- Job: carries a radioactive capsule, 0.9 x 5 mm on a 0.9 mm cable, from a junction to an outlet nozzle. It must never catch.
- Datum: a point on the shield's front face, at the height of the cables and in the unit's centre plane.
- Junction end: 68.5 mm ahead and 6.7 mm aside, heading forward and 12 degrees toward the centre plane.
- Nozzle end: 126 mm ahead, in the centre plane and 12.1 mm up, heading 25 degrees upward.
- Both ends sit 8 mm deep in 3.35 mm seats.
- The junction's channel is 2 mm wide, and its floor lies 1.3 mm below the datum.
- Dry, with up to 14 N of push. 60 are needed each year.

The lines through both seats cross 100 mm ahead of the datum, so a single bend of about 28 degrees joins them. I bend it from 1/8 inch stainless tube, 3.175 mm outside and 2.175 mm inside.

A radius of 50 mm is gentle for a pushed cable: the 5 mm capsule needs only 0.06 mm of extra room. The bend takes about 12 mm of each leg and leaves 20 and 16 mm straight, so both 8 mm seats hold straight tube. The whole piece is about 60 mm long.

The risky spot is the mouth. A capsule sliding on the channel's floor arrives 1.3 mm below the axis, but the bore reaches down only 1.09 mm, so it would hit a 0.2 mm step. A 90 degree countersink to 2.9 mm reaches 1.45 mm down and lifts the capsule into the bore.

CAD program (FreeCAD, mm):

```python
"""Outlet tube."""

import math

import FreeCAD as App
import Part
from FreeCAD import Vector

LEAN = 25
FACE = App.Placement(Vector(0, -290, 778), App.Rotation(Vector(1, 0, 0), 90 - LEAN))  # x across, y up the face, z out of it
WIRE_Z = 907
SAFE_Y = 28
SAFE_LENGTH = 180
SAFE_FRONT = SAFE_Y - SAFE_LENGTH / 2
TUBE_D = 3.175
TUBE_BORE = 2.175
TUBE_MOUTH = 2.9
SKEW = 12
JUNCTION_LENGTH = 78
TUBE_GRIP = 8
OUTLET_U = 171
PORT_DEPTH = 15
PORT_T = 5
PORT_GAP = 0.8
BACKING_DEPTH = PORT_DEPTH + PORT_T + PORT_GAP
OUTLET_R = 50
NOZZLE_LENGTH = 20


def slope(angle):
    return math.tan(math.radians(angle))


def swept(points, radius, outside, bore):
    """A tube along three points, bent at the corner."""
    start, corner, end = points
    to_start = (start - corner).normalize()
    to_end = (end - corner).normalize()
    half = to_start.getAngle(to_end) / 2
    tangent = radius / math.tan(half)
    bend_start = corner + to_start * tangent
    bend_end = corner + to_end * tangent
    bend_middle = corner + (to_start + to_end).normalize() * (radius / math.sin(half) - radius)
    path = Part.Wire([
        Part.LineSegment(start, bend_start).toShape(),
        Part.Arc(bend_start, bend_middle, bend_end).toShape(),
        Part.LineSegment(bend_end, end).toShape(),
    ])

    def rod(diameter):
        profile = Part.Wire([Part.Circle(start, corner - start, diameter / 2).toShape()])
        return path.makePipeShell([profile], True, False)

    return rod(outside).cut(rod(bore))


OUTLET_END = FACE.multVec(Vector(0, OUTLET_U, TUBE_GRIP - BACKING_DEPTH - NOZZLE_LENGTH)) - Vector(0, SAFE_FRONT, WIRE_Z)
OUTLET_BEND = Vector(0, OUTLET_END.y + OUTLET_END.z / slope(LEAN), 0)
JUNCTION_AXIS = App.Placement(
    Vector(OUTLET_BEND.y * slope(SKEW), 0, 0), App.Rotation(Vector(0, 0, 1), SKEW)
)  # from the middle of the safe's front face


def skewed(x, y):
    """A point that is measured across and along the junction's axis."""
    return JUNCTION_AXIS.multVec(Vector(x, y, 0))


OUTLET_PATH = [skewed(0, TUBE_GRIP - JUNCTION_LENGTH), OUTLET_BEND, OUTLET_END]


def make_outlet_tube():
    """Its mouth is countersunk, so that the capsule finds no step."""
    tube = swept(OUTLET_PATH, OUTLET_R, TUBE_D, TUBE_BORE)
    inward = OUTLET_PATH[1] - OUTLET_PATH[0]
    countersink = Part.makeCone(TUBE_MOUTH / 2, 0, TUBE_MOUTH / 2, OUTLET_PATH[0], inward)
    return tube.cut(countersink)


result = make_outlet_tube()
Part.show(result)
```
